Three hair-thin electrode wires, 0.2 mm over their coating, come from a live insect and must end in something a person can plug and unplug. This part collects them. At one end the wires are joined to it; at the other it enters a three-way flat-cable connector to a depth of 3.5 mm. That connector takes a tongue 4.0 mm wide and 0.3 mm thick, with contacts at 1.0 mm pitch. A lump of epoxy on the insect's back holds the part by its wired end and buries the joints. There is room for 12 mm of length. Needed: 20 a year, carrying 3 mA.

The connector settles the width of 4.0 mm and the thickness of 0.3 mm. The rest is about keeping solder and glue away from the contacts.

FR4 is stiff enough to push into the connector without a backing strip, and its tracks are etched in the same step as the fingers. At 10 mm long, 3.5 mm goes into the connector and 6.5 mm remains for the joints and the epoxy, so glue need not come near the contacts.

Three holes of 0.4 mm, 1.0 mm from the front edge, take the 0.2 mm wires. They stand at the connector's own 1.0 mm pitch, so each track runs straight to its finger. A wire through a hole is also held while it is soldered. The corners are rounded to 0.5 mm to help the tongue find the slot.

CAD program (CadQuery, mm):

```python
"""Electrode tab."""

import cadquery as cq

TAB_L, TAB_W, TAB_T, TAB_CORNER = 10.0, 4.0, 0.3, 0.5  # the standard end of a three-way flat cable (FFC) of 1.0 mm pitch
TAB_PITCH, TAB_HOLE_X, TAB_HOLE = 1.0, 1.0, 0.4
TAB_Y = (-TAB_PITCH, 0, TAB_PITCH)  # left antenna, common, right antenna

tab = (
    cq.Workplane("XY")
    .box(TAB_L, TAB_W, TAB_T, centered=(False, True, False))
    .edges("|Z")
    .fillet(TAB_CORNER)
)
holes = (
    cq.Workplane("XY")
    .pushPoints([(TAB_HOLE_X, y) for y in TAB_Y])
    .circle(TAB_HOLE / 2)
    .extrude(TAB_T)
)

result = tab.cut(holes)
```
